Two joints in a patrol robot's camera head, 120 a year, have to keep out rain where a flat flange closes on the end of a tube with a 3 mm wall. From the tube's centre line, with heights from the tilt axis, its outside is 192 mm wide at the floor (65 high), 218 at 128 and crowned at 196; M4 screws pass 8 mm hard stops at (±88, 100) and (±50, 181), which stand on the flange and leave a gap of 2 mm. Behind each stop the tube has a screw port, also 8 mm across and open to the tube's inside. The rear screws' heads are out in the rain, on nylon sealing washers; the front ones are inside the head. A camera carrier, 132 wide, slides into the tube on 5 mm feet before the front flange closes, and then stands through that joint with its underside at 73.

The joint's gap is fixed at 2 mm, so a closed-cell foam sheet 3 mm thick is squeezed by a third all round. It is laser-cut, which needs no die at this volume.

A ring only as wide as the tube's 3 mm wall would be limp, hard to glue and easy to set beside its seat. I follow the tube's outside and make the ring 7 mm wide. Along the floor it then ends at 72, just under the camera carrier at 73. The carrier's feet reach down to 68, so the ring is glued to the flange and not to the tube.

Four ears join the ring to the screws. Each has an 8 mm hole that fits over a hard stop, with 3 mm of foam round it. They locate the gasket while its glue sets. They don't seal round the screws: the tube's ports are no wider than the hard stops, so the ears' foam has next to nothing to press on. The rear screws need their nylon washers to keep the rain out.

The part in CadQuery (millimetres):

```python
"""Head gasket, lying flat: the head's y (across) and z (height above the tilt axis) run along X and Y here, and the foam's thickness along Z."""

import math
import cadquery as cq

FOAM = 3
HEAD_SEAL_W = 7
HEAD_Z = 65
HEAD_FLOOR_Y = 96
HEAD_Y = 109
HEAD_WAIST = 128
HEAD_TOP = 196
HEAD_CROWN = 12
PORTS, PORT_D = [(88, 100), (50, 181)], 8    # y, z
SHIELD_FLAT = 16
SHIELD_R = 14

SIDES = (1, -1)
PORT_HOLES = [(s * y, z) for y, z in PORTS for s in SIDES]

# The head's section (y, z, radius), anticlockwise.
half = [
    (HEAD_FLOOR_Y, HEAD_Z, 8),
    (HEAD_Y, HEAD_WAIST, 60),
    (HEAD_Y, HEAD_TOP - HEAD_CROWN, SHIELD_R),
    (SHIELD_FLAT + 6, HEAD_TOP, 80),
]
corners = [(y, z) for y, z, _ in half] + [(-y, z) for y, z, _ in reversed(half)]

gasket = cq.Workplane("XY").polyline(corners).close().extrude(FOAM)
for y, z, radius in half:
    gasket = gasket.edges(
        cq.selectors.NearestToPointSelector((y, z, FOAM / 2))
        + cq.selectors.NearestToPointSelector((-y, z, FOAM / 2))
    ).fillet(radius)

gasket = gasket.faces(">Z").wires().toPending().offset2D(-HEAD_SEAL_W).cutBlind(-FOAM)

for y, z in PORT_HOLES:
    out = (0, 1.5) if z > HEAD_WAIST else (math.copysign(3.5, y), 0)
    lug = (
        cq.Workplane("XY")
        .center(y + out[0], z + out[1])
        .slot2D(2 * math.hypot(*out) + PORT_D + 6, PORT_D + 6, 90 if z > HEAD_WAIST else 0)
        .extrude(FOAM)
    )
    gasket = gasket.union(lug)

gasket = gasket.cut(cq.Workplane("XY").pushPoints(PORT_HOLES).circle(PORT_D / 2).extrude(FOAM))

result = gasket
```
